Used pipette tips are pushed off by a plate, and two rods carry the push down to it from a ram above. Heights count from the plate's upper face, where the rod stands; an M3 countersunk screw comes up through the 3 mm plate. The rod slides in 5.1 mm holes, one from 27 to 39 mm and one from 99 to 109 mm. On the lower guide, at 39 mm, stands a spring with an inside diameter of 6 mm that must be held at a length of 22 mm and lifts the rod. At rest the ram's underside is at 142 mm. It has to travel 16 mm before it touches the rod, and then drives it 9 mm down with up to 140 N. The rods work above open liquids, and 300 are made a year.

The ram's free travel sets the length: 142 − 16 = 126 mm. Bright stainless 303 bar of 5 mm is already round and smooth enough for a 5.1 mm guide, so only the ends, the thread and one groove are machined. The play is 0.05 mm a side, and with the guides 60 mm apart the rod stays upright.

A groove with a 4 mm root begins at 61 mm and takes a retaining clip, which holds the spring at 61 − 39 = 22 mm. After 9 mm of stroke the clip is still 13 mm above the lower guide. A clip can be fitted after the rod has passed both guides and the spring; a fixed collar could not go through.

The lower end is tapped M3, 7 mm deep, for the plate's screw. Buckling is no concern: even taken as pin-ended over its full length, the rod carries about 3.7 kN against 140 N.

The model, in build123d:

```python
"""Stripper rod."""

import math
from build123d import *

LEAD_IN = 0.4  # chamfer at each end of the rod
SLIDE_Z = (120, 203)
PLATE_T = 10
SHELF_Z = (SLIDE_Z[0] - PLATE_T, SLIDE_Z[0])
P_RANGE = (-25, 1)
RAM_Z = (153, 173)
BARREL_Z = (38, SHELF_Z[0])
STRIPPER_Z = (8, 11)
STRIPPER_ROD_D = 5
STRIPPER_STROKE = 9
STRIPPER_TOP = RAM_Z[0] + P_RANGE[0] + STRIPPER_STROKE
STRIPPER_SPRING = dict(wire=0.6, outer=7.2, active_coils=10, free_length=30, fitted_length=22)
CLIP_T, BARREL_FOOT_Z = 0.7, BARREL_Z[0] + 12
STRIPPER_CLIP_Z = BARREL_FOOT_Z + STRIPPER_SPRING["fitted_length"] - STRIPPER_Z[1]
STRIPPER_THREAD_L = 7
STRIPPER_ROD_L = STRIPPER_TOP - STRIPPER_Z[1]
PITCH = {2.5: 0.45, 3: 0.5, 4: 0.7, 5: 0.8, 6: 1, 8: 1.25}
ADD, CUT = Mode.ADD, Mode.SUBTRACT


def outline(corners):
    """A face from its corners: (u, v), or (u, v, radius) where the corner is rounded."""
    points, marks = [Vector(*c[:2]) for c in corners], []
    for k, (corner, p) in enumerate(zip(corners, points)):
        back, on = (points[k - 1] - p).normalized(), (points[(k + 1) % len(points)] - p).normalized()
        radius, half = corner[2] if len(corner) > 2 else 0, math.radians(back.get_angle(on)) / 2
        run = radius / math.tan(half)
        marks.append((p + back * run, p + (back + on).normalized() * (radius / math.sin(half) - radius), p + on * run) if radius else (p, p, p))
    arcs = [Edge.make_three_point_arc(*m) for m in marks if (m[0] - m[2]).length > 1e-6]
    lines = [Edge.make_line(a[2], b[0]) for a, b in zip(marks, marks[1:] + marks[:1]) if (a[2] - b[0]).length > 1e-6]
    return Face(Wire(arcs + lines))


def turned(profile, mode=ADD):
    """Revolves (radius, z) corners about z."""
    revolve(Plane.XZ * outline(profile), Axis.Z, mode=mode)


def shank(d, z0, z1, lead=LEAD_IN):
    """The corners of a pin with a lead-in at each end."""
    return [(0, z0), (d / 2 - lead, z0), (d / 2, z0 + lead), (d / 2, z1 - lead), (d / 2 - lead, z1), (0, z1)]


def sink(here, places, profile):
    """Cuts a hole of that (radius, z) profile at each place."""
    tool = Solid.revolve(Plane.XZ * outline([(0, profile[0][1]), *profile, (0, profile[-1][1])]), 360, Axis.Z)
    with Locations(*[here.inverse() * at for at in places]):
        add(tool, mode=CUT)


def tap(here, places, d, depth, through=False, start=0):
    """Tapped holes below the places; a blind one is drilled three pitches deeper."""
    core, pitch = d - PITCH[d], PITCH[d]
    sink(here, places, [(d / 2, -start), (d / 2, -start - depth)] + ([] if through else [(core / 2, -start - depth), (core / 2, -start - depth - 3 * pitch)]))


z = STRIPPER_CLIP_Z
with BuildPart() as p:
    turned(shank(STRIPPER_ROD_D, 0, STRIPPER_ROD_L))
    turned([(2, z), (4, z), (4, z + CLIP_T + 0.05), (2, z + CLIP_T + 0.05)], CUT)  # DIN 6799 size 4
    tap(Pos(), [Rot(180, 0, 0)], 3, STRIPPER_THREAD_L)

result = p.part
```
